Ten thousand times a year, a robotic mower needs the rotating carrier for its two free-swinging blades, which turns at 3,000 rpm and must stop within 2 s, braked by its motor, which is rated 0.19 N m. It is centred on a 13.9 mm pilot, 2 mm long, and held by three M4 screws on a 25 mm circle; the blades, 15 g each, hang under it on M5 shoulder screws at 80 mm radius either side of the axis and pull outward with 154 N each. An adjusting screw above it, 52 mm from the axis, has to be reached from below with a socket while the carrier is fitted, and everything works in wet grass.

The brake asks for low inertia. A 184 mm disc of 2 mm aluminium, with its openings, has about 0.54 × 10⁻³ kg m²; the blades add 0.34. Stopping from 314 rad/s in 2 s then takes 0.14 N m on average. In steel it would take 0.30, more than the motor is rated for.

5052-H32 resists wet grass and blanks cleanly. Outline and all holes are punched in one stroke, so the holes stay concentric with the rim and the disc runs in balance.

Six 30 mm ports lie at 52 mm radius. One would be enough to reach the adjusting screw, but six keep the balance, save weight and bring a port under the screw every 60°. They leave 22 mm between each other. At the blade screws 154 N on 5 × 2 mm is 15 MPa, with 9.4 mm of metal out to the rim.

The model, in FreeCAD:

```python
"""Cutter disc."""

import math
import FreeCAD as App
import Part
from FreeCAD import Vector

M4_CLEAR = 4.5
BLADE_PIVOT_R = 80
DISC_D, DISC_T, DISC_PORT_D, DISC_HOLE, HUB_PCD = 184, 2, 30, 5.2, 25  # light, so that the brake stops it within 2 s
HUB_PILOT_D = 14
EAR_REACH = 52
sin = lambda degrees: math.sin(math.radians(degrees))
cos = lambda degrees: math.cos(math.radians(degrees))
SIDES = (1, -1)  # either side of the axis


def disc_holes():
    """(x, y, diameter): pilot, hub screws, ports for the adjusting screw's socket, blade screws."""
    return ([(0, 0, HUB_PILOT_D)] + [(HUB_PCD / 2 * cos(a), HUB_PCD / 2 * sin(a), M4_CLEAR) for a in (60, 180, 300)]
            + [(EAR_REACH * cos(a), EAR_REACH * sin(a), DISC_PORT_D) for a in range(30, 390, 60)] + [(s * BLADE_PIVOT_R, 0, DISC_HOLE) for s in SIDES])


disc = Part.makeCylinder(DISC_D / 2, DISC_T)
holes = [Part.makeCylinder(d / 2, DISC_T + 2, Vector(x, y, -1)) for x, y, d in disc_holes()]
disc = disc.cut(holes)

result = disc
Part.show(result)
```
